- One of the upright legs of a raised robot track; 1,200 a year.
- Heights from the floor: it stands on a foot plate whose top is at 55 mm, and carries a cross member, 100 mm wide, whose underside is at 875 mm.
- Ties of 80 x 80 mm tube meet its faces at 440 mm.
- Load from above: up to 8 kN. The foot's levelling screws take it 95 mm outside the leg's axis.
- In a buffer stop: 2 kN along the bed, acting at 1,203 mm.
- Both ends are closed by the pieces welded to them. The frame is then stress-relieved at 600 °C and painted.

The leg sees bending from two directions and little compression, so a square hollow section suits it. I take 100 x 100 x 6 mm in S235, as wide as the cross member above and wider than the ties that are welded to its faces.

Treated as a free cantilever, it carries 2 kN x 1,148 mm = 2.3 kN m at the foot. With a section modulus of about 62,000 mm³ that is 37 MPa. The offset screws add 8 kN x 95 mm, or 12 MPa, and the direct load 4 MPa. The sum is 53 MPa.

The length is the gap between the neighbours, 820 mm. Square saw cuts are enough, since both ends are welded and the bed is levelled at its feet.

Air sealed in the tube would build up pressure in the oven. A 6 mm hole through one wall, 150 mm from the middle, lets it out.

The model, in CadQuery:

```python
"""Leg, drawn lying down: x runs up it from its middle, which stands 465 mm above the floor, and z points outward from the bed."""

import cadquery as cq

BEAM_TUBE = (160, 160, 8)
LEG_TUBE = (100, 100, 6)
CROSS_TUBE = (100, 80, 5)
BEAM_Z = 1035
BEAM_LOW = BEAM_Z - BEAM_TUBE[1] / 2
LEG_TOP = BEAM_LOW - CROSS_TUBE[1]
VENT_D, VENT_AT = 6, 150  # closed tubes breathe in the oven
FLOOR_PLATE_T, LEVEL_GAP, FOOT_T = 20, 15, 20
FOOT_Z = FLOOR_PLATE_T + LEVEL_GAP
LEG_LOW = FOOT_Z + FOOT_T
LEG_L = LEG_TOP - LEG_LOW


def tube_section(tube, length):
    """A cold-formed hollow section across x, EN 10219: its outer corners are two walls round."""
    width, height, wall = tube
    outer = cq.Workplane("XY").box(length, width, height).edges("|X").fillet(2 * wall)
    inner = (
        cq.Workplane("XY")
        .box(length, width - 2 * wall, height - 2 * wall)
        .edges("|X")
        .fillet(wall)
    )
    return outer.cut(inner)


tube = LEG_TUBE
length = LEG_L

vent = (
    cq.Workplane("XY", origin=(VENT_AT, 0, -tube[1] / 2))
    .circle(VENT_D / 2)
    .extrude(tube[2])
)

result = tube_section(tube, length).cut(vent)
```
